Two guides, one at each side, let a truck's front bumper slide straight back by 30 mm and hold it up when it is free. 300 are needed a year. Sizes run backwards from the bumper tube's end; heights are from the tube's middle.

- Tube: square, with 1.5 walls, 12.9 inside and R1.5 in its inner corners; its nearer face is 3 from the truck's side plate. The guide is fixed in its end and must lie between that plate and the screw heads.
- Three shoulder screws of 6 diameter stand in the side plate at 38, 70 and 102, level with the tube's middle, with the bumper out.
- Between side plate and screw heads there are 12 mm.
- The guide itself must stop the travel at both ends.
- Hit at one corner, the bumper swings by about 2° and must not jam.
- Load: a bumper of about 1 kg, and springs of up to 74 N in all.

With three screws in one line, a single long slot can guide, carry and stop the bumper. That makes the part a flat laser-cut bar of S235, which welds to the tube.

The slot is 6.6 mm high, 0.3 mm free above and below the screws. It is 100 mm long, from 5 to 105. With the bumper out its rear end rests on the last screw; after 30 mm its front end meets the first one. No separate stops are needed.

The bar is 18 mm high, which leaves 5.7 mm above and below the slot, and ends 10 mm behind it with R4 corners. At 4.76 mm thick it has about 7 mm of side play on the 12 mm shoulders, so the bumper can swing by 2° without binding. In front, a tongue 25 mm long and 9.5 mm high enters the tube, and the bar's shoulder sets the depth. The tongue must lie against the tube's wall nearest the truck: the bar is then 4.5 mm from the side plate and 2.7 mm from the screw heads, which it would foul from the tube's middle.

The model, in build123d:

```python
"""Slide bar."""

from functools import cache
from math import hypot
from build123d import *

T5 = 4.76
CLEAR = {3: 3.4, 4: 4.5, 5: 5.5, 6: 6.6, 8: 9, 10: 11, 12: 13.5}  # clearance holes for screws
SIDES = (1, -1)  # upper, lower
CUT = Mode.SUBTRACT


def outline(points):
    """The corners of a polygon, anticlockwise."""
    area = sum(a[0] * b[1] - a[1] * b[0] for a, b in zip(points, points[1:] + points[:1]))
    return points if area > 0 else points[::-1]


def corners(sketch, points):
    return [v for v in sketch.vertices() if any(hypot(v.X - x, v.Y - y) < 1e-4 for x, y in points)]


BUMPER_SCREW_Y = (-18, -50, -82)
BUMPER_TRAVEL = 30
BUMPER_END = BUMPER_SCREW_Y[-1] - BUMPER_TRAVEL - 8
SLIDE_H = 18
SLIDE_END = -5
SLIDE_SCREW = 6
TONGUE = (25, 9.5)


@cache
def make_slide_bar():
    """Its tongue is welded into the tube's end, and its slot runs on three shoulder screws.

    The tube's end is at y = -120, and y runs backwards; z = 0 is the tube's middle.
    """
    (long, high), half = TONGUE, SLIDE_H / 2
    side = [(BUMPER_END - long, high / 2), (BUMPER_END, high / 2), (BUMPER_END, half), (SLIDE_END, half)]
    with BuildPart() as bar:
        with BuildSketch(Plane.YZ) as flat:
            Polygon(*outline(side + [(y, -z) for y, z in side[::-1]]), align=None)
            fillet(corners(flat, [(SLIDE_END, s * half) for s in SIDES]), 4)
            ends = (BUMPER_SCREW_Y[0] + SLIDE_SCREW / 2, BUMPER_SCREW_Y[-1] - SLIDE_SCREW / 2 - BUMPER_TRAVEL)
            with Locations((sum(ends) / 2, 0)):
                SlotOverall(ends[0] - ends[1], CLEAR[SLIDE_SCREW], mode=CUT)
        extrude(amount=T5 / 2, both=True)
    return bar.part


result = make_slide_bar()
```
